This body holds the jaws, linkage and air piston of a small sprue gripper. The datum is the midpoint between the jaws' pivots, and distances run backward. The jaws turn on 3 mm pins 8 mm to each side, in a stack 18.8 mm high. Their tails swing out to 28 mm each side. The links behind are 14 mm high, and their crosshead's rear face starts at 60.6 and moves 11.2 mm forward. An 8 mm rod runs in a flanged bush of 10 mm outside diameter, its flange seated at 76. It leads to a 16 mm piston, which rests with its rear at 130 and works at up to 0.6 MPa. A G1/8 fitting with a 6 mm stud feeds it from the left. Above lies a sheet bracket with two M4 clamp screws, 8 mm to each side at 55, and two 4 mm dowels, 16 mm to the left at 76 and 86. The body must slide back 30 mm along them. A T-slot position sensor watches the piston. We make 300 a year.

Cylinder and jaw mount are one block of 6061-T6, 42 × 26 × 148 mm, so bore and pivots stay in line. It is milled from the top, underside and side, bored from the back, and hard anodised for wear. The coating closes a bore by about 0.03 mm, so the cylinder is cut to 16.03 mm.

The mouth is 19 mm high and the throat behind it 14.8 mm. Both run right through the sides, because the jaws' tails swing out past them. The jaw pins press into 2.97 mm holes. These and the bush's 10 mm hole are plugged during anodising, because the coating would close them by 0.03 mm too and spoil their fits.

Behind the cylinder the bore steps up to 17.2, 19 and 20 mm for the air inlet, a cap and a circlip. The port's flat floor leaves 1.5 mm to the cap's bore.

On top, a groove 4.1 mm wide and 44 mm long leads the dowels and ends the 30 mm travel. T-slots for the sensor run in from the back.

CAD program (FreeCAD, mm):

```python
"""Gripper body."""

import math
import FreeCAD as App
import Part
from FreeCAD import Vector

G18 = 9.73  # G1/8 port, ISO 228
PITCH = {2: 0.4, 3: 0.5, 4: 0.7, 5: 0.8, 6: 1, 8: 1.25, G18: 0.907, 10: 1, 12: 1, 14: 1}
TAP_DRILL = {3: 2.5, 4: 3.3, 5: 4.2, 6: 5, G18: 8.8}
RUN_OUT = 2.5  # pitches of drilled hole under a blind thread
POINT = 0.3  # height of a 118 degree drill point, in diameters
PRESS_FIT = 0.03  # reamed hole under a bought pin
LEAD_IN, PIN_LEAD = 0.5, 0.3  # chamfers on bores and on small seats
COAT_ROOM = 0.03  # by which hard anodising closes a bore
SLOT_MOUTH, SLOT_LIP, SLOT_W, SLOT_DEPTH = 3.2, 1.2, 6.35, 4.4  # T-slot for cylinder switches
BUSH_D = 10
BUSH_WALL = 1
DOWEL_D = 4
GRIP_W, GRIP_H, GRIP_FRONT, GRIP_BACK, NOSE_W, NOSE_L = 42, 26, -8, 140, 24, 13
MOUTH_H, MOUTH_END = 19, 34
THROAT_H, THROAT_END = 14.8, 56
GRIP_SLOT_X, GRIP_SLOT_END = 12, 92
GRIP_SLIDE = 30  # how far the body can be set back under its bracket
MOUNT_X, LOCATOR_Y, LOCATOR_DEPTH = 8, 86, 3  # two spare dowel holes lie behind the clamp screws
GUIDE_X = -16
GUIDE_Y = (76, 86)
GUIDE_W, GUIDE_DEPTH = DOWEL_D + 0.1, 3  # the groove in which the bracket's dowels lead the gripper and end its travel
MOUNT_Y = 55
GRIP_BORE = 16 + COAT_ROOM
GRIP_BORE_END = 76
GRIP_ENTRY_D, GRIP_ENTRY_Y = 17.2, 126.5  # wider mouth, so that the seal passes the port untouched
CAP_BORE = 19 + COAT_ROOM
CAP_SEAT = 131.5
CAP_L = 5.9
CLIP_BORE = 20
CLIP_GROOVE_D = 21
CLIP_GROOVE = 1.1
SEAL_LEAD, SEAL_LEAD_ANGLE = 0.45, 30  # lead-ins for both O-rings
GRIP_PORT_Y, GRIP_PORT_DEPTH, GRIP_PORT_HOLE, VENT_Y, VENT_D = 129, 8.5, 3, 88, 2
GRIP_PORT_DRILL = 10  # the port's floor is flat, which leaves a wall to the cap's seat
LEAD_SCREW, LEAD_SCREW_DEPTH = (72, 0), 8  # clip for the sensor's lead on the left side
JAW_X = 8
JAW_PIN_D = 3
X, Y, Z = Vector(1, 0, 0), Vector(0, 1, 0), Vector(0, 0, 1)


def bored(places, d, depth):
    """Flat-bottomed holes under the places, each a point and the direction out of the hole."""
    return [Part.makeCylinder(d / 2, depth, at, -out) for at, out in places]


def drilled(places, d, depth):
    """Holes that end in the drill's point."""
    points = [Part.makeCone(d / 2, 0, POINT * d, at - out * depth, -out) for at, out in places]
    return bored(places, d, depth) + points


def tapped(places, m, depth):
    """Blind threads, with their run-out."""
    return bored(places, m, depth) + drilled(places, TAP_DRILL[m], depth + RUN_OUT * PITCH[m])


def sunk(places, d, wide, deep=None):
    """Chamfers or countersinks on holes of d."""
    return [Part.makeCone(d / 2 + wide, d / 2, deep or wide, at, -out) for at, out in places]


def pin_holes(places, d, depth):
    """Reamed holes with a lead-in."""
    return bored(places, d, depth) + sunk(places, d, PIN_LEAD)


def slot(start, end, width, sweep):
    """A round-ended slot between two centres, extruded along sweep."""
    along = (end - start).normalize() * (width / 2)
    side = sweep.cross(end - start).normalize() * (width / 2)
    outline = [
        Part.LineSegment(start + side, end + side),
        Part.Arc(end + side, end + along, end - side),
        Part.LineSegment(end - side, start - side),
        Part.Arc(start - side, start - along, start + side),
    ]
    return Part.Face(Part.Wire([e.toShape() for e in outline])).extrude(sweep)


def switch_slot(at, out, length):
    """A T-slot under the point, running forward from it."""
    shapes = []
    for width, top in ((SLOT_MOUTH, 0), (SLOT_W, SLOT_LIP)):
        start = at - out * top
        shapes.append(slot(start, start - Y * length, width, out * (top - SLOT_DEPTH)))
    return shapes


CLIP_Y = CAP_SEAT + CAP_L
MOUNT_HOLES, LOCATORS = ([(x, y) for x in (-MOUNT_X, MOUNT_X)] for y in (MOUNT_Y, LOCATOR_Y))
GUIDE_GROOVE = (GUIDE_X, (sum(GUIDE_Y) - GRIP_SLIDE) / 2)

w, h, nose = GRIP_W / 2, GRIP_H / 2, NOSE_W / 2
outline = [(-nose, GRIP_FRONT), (nose, GRIP_FRONT), (w, GRIP_FRONT + NOSE_L), (w, GRIP_BACK), (-w, GRIP_BACK), (-w, GRIP_FRONT + NOSE_L)]
profile = Part.makePolygon([Vector(x, y, -h) for x, y in outline + outline[:1]])
body = Part.Face(profile).extrude(Z * GRIP_H)

# room for jaws and toggle
cuts = [
    slot(Vector(-w, -MOUTH_END, 0), Vector(-w, MOUTH_END, 0), MOUTH_H, X * GRIP_W),
    slot(Vector(-w, -THROAT_END, 0), Vector(-w, THROAT_END, 0), THROAT_H, X * GRIP_W),
]
back = [(Vector(0, GRIP_BACK, 0), Y)]
floor = [(Vector(0, GRIP_BORE_END, 0), Y)]
cuts += bored(floor, BUSH_D, GRIP_BORE_END - THROAT_END)
cuts += sunk(floor, BUSH_D, BUSH_WALL, 2 * POINT * BUSH_WALL)
cuts += bored(back, GRIP_BORE, GRIP_BACK - GRIP_BORE_END)
cuts += bored(back, GRIP_ENTRY_D, GRIP_BACK - GRIP_ENTRY_Y)
cuts += bored(back, CAP_BORE, GRIP_BACK - CAP_SEAT)
cuts += bored(back, CLIP_BORE, GRIP_BACK - CLIP_Y)
cuts += bored([(Vector(0, CLIP_Y + CLIP_GROOVE, 0), Y)], CLIP_GROOVE_D, CLIP_GROOVE)
cuts += sunk(back, CLIP_BORE, LEAD_IN)
for y, d in ((CLIP_Y, CAP_BORE), (GRIP_ENTRY_Y, GRIP_BORE)):
    cuts += sunk([(Vector(0, y, 0), Y)], d, SEAL_LEAD, SEAL_LEAD / math.tan(math.radians(SEAL_LEAD_ANGLE)))
port = [(Vector(-w, GRIP_PORT_Y, 0), -X)]
cuts += bored(port, G18, GRIP_PORT_DEPTH)
cuts += bored(port, TAP_DRILL[G18], GRIP_PORT_DRILL)
cuts += bored(port, GRIP_PORT_HOLE, w)
cuts += bored([(Vector(-w, VENT_Y, 0), -X)], VENT_D, w)
cuts += pin_holes([(Vector(x, 0, h), Z) for x in (-JAW_X, JAW_X)], JAW_PIN_D - PRESS_FIT, GRIP_H)
cuts += bored([(Vector(x, y, h), Z) for x, y in MOUNT_HOLES], 4, h)
cuts += tapped([(Vector(-w, *LEAD_SCREW), -X)], 4, LEAD_SCREW_DEPTH)
cuts += drilled([(Vector(x, y, h), Z) for x, y in LOCATORS], DOWEL_D, LOCATOR_DEPTH)

# groove for the bracket's dowels
middle = Vector(*GUIDE_GROOVE, h)
reach = Y * ((GUIDE_Y[1] - GUIDE_Y[0] + GRIP_SLIDE + DOWEL_D - GUIDE_W) / 2)
cuts.append(slot(middle - reach, middle + reach, GUIDE_W, Z * -GUIDE_DEPTH))

for x in (-GRIP_SLOT_X, GRIP_SLOT_X):
    for way in (1, -1):
        cuts += switch_slot(Vector(x, GRIP_BACK, way * h), Z * way, GRIP_BACK - GRIP_SLOT_END)

for shape in cuts:
    body = body.cut(shape)

result = body.removeSplitter()
Part.show(result)
```
